The cabinet of a driverless truck needs a cover that closes its top front. x runs forward from the front edge of the steel roof and side plates, z up from the floor.

At x 1 the roof's line is at z 1544, falling 12° forward, with 37 mm chamfers along its sides. The side plates' outer faces are at y ±395. Below, a steel flange lies from x 61 to 106 and rises 10° forward, on a line that passes z 1346 at x 1. The cap sits on it and is held from below by M5 screws at x 76, y ±110 and ±275. They pass 5.5 mm holes in the flange and thread into steel nut plates, 26 x 40 x 5 mm, that are bonded inside the cap. The cover underneath turns inward at 19° on its flanks and has a row of shallow recesses there, 82 mm long; continue both.

Stay behind the bumper at x 178 and below a screen at z 1603. It carries nothing but gets leaned on. 300 a year; simple moulds only.

At 300 a year a large curved shell suits vacuum forming: one mould and a trimming jig. ABS forms well and takes knocks. The shell has about twice the area of its opening, so a wall that averages 3 mm takes 6 mm sheet.

The shell is open at the back and leaves the mould along x, so every wall has draft in that direction. The top falls 12°, the floor rises 10° and the flanks turn in 19°. The recess on each flank is 5.5 mm deep, and its front end is a ramp that keeps 4° of draft. The shell's edges have an 11 mm outside radius and the recess's rim has 6 mm, so the sheet does not thin sharply there.

The cap is 117 mm deep, its front face is 648 mm wide between the slanting corners, and its outline at the rim repeats the roof with its chamfers.

The back edge of the top lies free, 1 mm ahead of the roof, and is too weak to be leaned on without a rest. The top stands back 103 mm from the front. 200 N on the middle of its edge bend it there with about 100 N mm per mm of width, which in a 3 mm wall is 6 x 100 / 3² = 67 MPa; ABS yields at about 40. The roof's designer is therefore asked for a steel strip, 45 x 3 mm, welded under the roof's front edge from y -340 to 340, that reaches 20 mm forward beneath the cap's top. A packing strip, 25 x 3 mm, goes between roof and strip: the roof's sheet is 2.7 mm thick, so a strip flat against it would cut 0.3 mm into the cap's wall. The edge then sinks 2.7 mm before it rests, which at a modulus of 2200 MPa brings only 3 x 2200 x 3 x 2.7 / (2 x 103²) = 2.5 MPa. The cap is not to be fitted to a roof without the strip.

Four 7 mm holes in the floor take the M5 screws. The 2 mm of play allows for drilling error, as the nut plates are bonded where the flange's holes put them. It does not help with temperature, since the plates then move with the shell. ABS grows about 0.08 mm per metre and kelvin more than steel, so 20 K shift an outer screw, 275 mm from the middle, by 0.44 mm, and the flange's 5.5 mm holes give way by only 0.25 mm. The flange's designer is therefore asked for 7 mm holes, with 15 mm washers under the screws' heads; their 1 mm is enough for 45 K. A 7 mm collar on each screw centres it in the flange's hole while the nut plates' adhesive sets.

The model, in CadQuery, shows only the cap; the strips belong to the roof, and the 7 mm holes with their washers to the flange:

```python
"""Top cap. x = 0 is its back rim, 1 mm ahead of the front edge of roof and side plates; z = 0 is the ground."""

import math
import cadquery as cq

HALF_WIDTH = 395
SIDE_FRONT = 372
OVERRUN, FLANK_ANGLE, CREASE_RADIUS = 25, 19, 6
POCKET_DEPTH = 5.5
POCKET_WALL = 40
POCKET_LENGTH = 82
POCKET_HEIGHT = 44
ROOF_BACK, ROOF_TOP, ROOF_SLOPE, ROOF_CHAMFER = 246, 1571, 12, 37
CAP_X, CAP_FRONT, CAP_FACE, CAP_FOOT, CAP_RAKE, CAP_POCKET_Z, CAP_WALL = SIDE_FRONT + 1, 490, 324, 1346, 10, 1414, 3
CAP_SCREWS = [(76, y) for y in (-275, -110, 110, 275)]  # along the cap's underside
X = cq.Vector(1, 0, 0)
SIDES = (-1, 1)


def sin(a):
    return math.sin(math.radians(a))


def cos(a):
    return math.cos(math.radians(a))


def tan(a):
    return math.tan(math.radians(a))


def faceted(faces, inset, radius):
    """A convex body behind faces (point, outward direction), each moved in by inset, with rounded edges."""
    body = cq.Workplane("XY").box(4000, 4000, 4000)
    for point, way in faces:
        beyond = cq.Workplane(cq.Plane(origin=point, normal=way)).workplane(offset=-inset).rect(12000, 12000).extrude(6000)
        body = body.cut(beyond)
    return body.edges().fillet(radius - inset)


def creases(body, least=8):
    """Edges ahead of x = 0 at which a cover's skin turns by more than so many degrees."""
    skin = body.val()

    def turns(edge):
        if edge.Length() < 1e-3:
            return False
        middle = edge.positionAt(0.5)
        if middle.x <= 0:
            return False
        normals = [face.normalAt(middle) for face in edge.ancestors(skin, "Face").Faces()]
        return math.degrees(normals[0].getAngle(normals[-1])) > least

    return body.edges().filter(turns)


def both_sides(*faces):
    return [((x, s * y, z), (u, s * v, w)) for (x, y, z), (u, v, w) in faces for s in SIDES]


CAP_FLOOR = cq.Plane(origin=(0, 0, CAP_FOOT), xDir=(cos(CAP_RAKE), 0, sin(CAP_RAKE)), normal=(-sin(CAP_RAKE), 0, cos(CAP_RAKE)))


def roof(x):
    return ROOF_TOP - (x - ROOF_BACK) * tan(ROOF_SLOPE)


def flank(angle, z):
    """Plane on a cover's +y flank: origin on the rim, x along the flank, z outward."""
    return cq.Plane(origin=(0, HALF_WIDTH, z), xDir=(cos(angle), -sin(angle), 0), normal=(sin(angle), cos(angle), 0))


def flank_pocket(start, length, height, inset):
    """A shallow pocket in flank coordinates; its front end is a ramp, for draft."""
    faces = [
        ((0, 0, -POCKET_DEPTH), (0, 0, -1)),
        ((0, 0, 30), (0, 0, 1)),
        ((start, 0, 0), (-sin(POCKET_WALL), 0, -cos(POCKET_WALL))),
        ((start + length, 0, 0), (sin(FLANK_ANGLE - 4), 0, -cos(FLANK_ANGLE - 4))),
        *both_sides(((0, height / 2, 0), (0, sin(POCKET_WALL), -cos(POCKET_WALL)))),
    ]
    return faceted(faces, -inset, 8)


def cap_form(inset=0.0):
    """The top cap's outer skin, or the skin that lies inset under it; its origin is on the rim plane at floor level."""
    top, shoulder, nose = roof(CAP_X), roof(CAP_X) - ROOF_CHAMFER, CAP_FRONT - CAP_X
    up = cq.Vector(sin(ROOF_SLOPE), 0, cos(ROOF_SLOPE))
    side, corner = cq.Vector(sin(FLANK_ANGLE), cos(FLANK_ANGLE), 0), cq.Vector(cos(38), sin(38), 0)
    brow = shoulder - nose * tan(ROOF_SLOPE)
    faces = [
        ((-OVERRUN, 0, 0), (-1, 0, 0)),
        ((0, 0, top), up),
        ((nose, 0, 0), X),
        ((nose, 0, brow), X + up * 0.45),
        ((0, 0, CAP_FOOT), (sin(CAP_RAKE), 0, -cos(CAP_RAKE))),
        *both_sides(
            ((0, HALF_WIDTH, 0), side.toTuple()),
            ((0, HALF_WIDTH, shoulder), (side + up).toTuple()),
            ((nose, CAP_FACE, 0), corner.toTuple()),
            ((nose, CAP_FACE, brow + 2), (corner + up * 0.7).toTuple()),
        ),
    ]
    pocket = flank_pocket(5, POCKET_LENGTH, POCKET_HEIGHT + 4, inset).val()
    pocket = cq.Workplane(obj=pocket.moved(cq.Location(flank(FLANK_ANGLE, CAP_POCKET_Z))))
    form = faceted(faces, inset, 11).cut(pocket).cut(pocket.mirror("XZ"))
    return creases(form).fillet(CREASE_RADIUS - inset)


block = cq.Workplane("XY", origin=(0, 0, 1300)).box(200, 1000, 300, centered=(False, True, False))
screw_holes = cq.Workplane(CAP_FLOOR).workplane(offset=-1).pushPoints(CAP_SCREWS).circle(7 / 2).extrude(CAP_WALL + 2)

result = cap_form().intersect(block).cut(cap_form(CAP_WALL)).cut(screw_holes)
```
